- Covers the rear strip of a flatbed carrier's load deck.
- Datum: the deck frame's rear edge, x forward; y from the middle.
- It lies on a rear tube (x 0 to 60), a cross joist (x 390 to 450) and two side tubes (y ±800 to ±860). All tops are level.
- The next deck plate starts at x 420, on the same joist.
- Load: 3,000 kg on two pallets of 1200 x 800 mm, about 15 kN/m2 under them.
- No edge may catch a pallet being pushed on.
- Outdoors, with mud and standing water.
- 60 a year.

The plate has to bridge the 330 mm between rear tube and joist. Taken as a simple strip under 15.3 kN/m2, a 4 mm plate is bent to 0.0153 x 330² / 8 / 2.67 = 78 MPa, so mild steel S235 is enough. Sharp point loads can still dent it, which I accept for the weight saved.

It measures 411 x 1,704 mm. The rear and side edges stop 8 mm short of the frame's outside, which leaves a ledge for a fillet weld that doesn't stand out past the tubes. The front edge ends at x 419, a 1 mm gap from the next plate. Both plates rest on the joist there, so one seam can join all three.

It is a plain rectangle without holes or bends, cut by laser.

CAD program (OpenSCAD, mm):

```openscad
// Rear deck plate.
//
// The origin is the middle of its underside, 213.5 mm ahead of the deck frame's rear edge; x runs forward, z up.

$fn = 96;

WIDTH = 1720;
PLATE = 4;
SEAM_X = 420;
PLATE_INSET = 8;
SEAM_GAP = 1;

REAR_PLATE = SEAM_X - SEAM_GAP - PLATE_INSET;
PLATE_WIDTH = WIDTH - 2 * PLATE_INSET;

translate([-REAR_PLATE / 2, -PLATE_WIDTH / 2, 0])
    cube([REAR_PLATE, PLATE_WIDTH, PLATE]);
```
